Up through the swing axis of a robot arm runs a bundle of cables, and this fixed sleeve keeps it apart from the gear oil and from the shaft that spins round it. Measured up from the underside of the base's hub, it stands in a 90 mm bore 25 mm long, a hollow shaft bored 96 mm turns round it at 600 rpm from 32 to 194 mm, a 90 x 110 x 12 lip seal on the turning part runs on it from 218 to 230 mm, and the deck it must rise above lies at 249 mm. Bell-mouth bushings made for an 80 mm bore go into both ends, oil stands round the foot, and 1,000 are needed a year.

The seal and the bushings fix both diameters, 90 outside and 80 inside, which leaves a 5 mm wall and 3 mm of air to the spinning shaft. I turn it from S355, since it carries nothing but itself.

The foot must hold and also keep oil in, so the lowest 26 mm are 0.09 mm larger than the bore and are pressed in from below. A 100 mm collar, 6 mm thick, stops against the hub and sets the height. Above the press fit the sleeve drops to 90 mm.

It ends at 259 mm, 10 mm over the deck, so oil or water lying there does not run in. The top 5 mm taper down by 2.25 mm on the radius, so that the seal's lip slides on without being cut. Both ends of the bore have a 0.5 mm lead for the bushings.

The part in CadQuery (millimetres):

```python
"""Cable sleeve."""

import cadquery as cq

seal_leads = {50: (1.75, 4), 90: (2.25, 5), 100: (2.75, 6), 140: (3.5, 7.5)}  # height and length of a shaft's lead-in, after DIN 3760

sleeve_seal_bore = 90
carrier_seat_depth = 5
base_boss = 210
base_seat = base_boss - carrier_seat_depth
base_screw_seat = base_seat - 28
sleeve_bore, sleeve_collar, sleeve_collar_height, sleeve_top = 80, 100, 6, 436
sleeve_seat, sleeve_press = base_screw_seat, 0.09


def plain_bore(d, z0, z1, lead=0.5):
    return [(d / 2 + lead, z0), (d / 2, z0 + lead), (d / 2, z1 - lead), (d / 2 + lead, z1)]


r, top = sleeve_seal_bore / 2, sleeve_top - sleeve_seat
height, length = seal_leads[sleeve_seal_bore]
outer = [
    (sleeve_collar / 2, -sleeve_collar_height),
    (sleeve_collar / 2, 0),
    (r + sleeve_press / 2, 0),
    (r + sleeve_press / 2, 26),
    (r, 28),
    (r, top - length),
    (r - height, top),
]
inner = plain_bore(sleeve_bore, -sleeve_collar_height, top)

result = (
    cq.Workplane("XZ")
    .polyline(outer + inner[::-1])
    .close()
    .revolve(360, (0, 0, 0), (0, 1, 0))
)
```
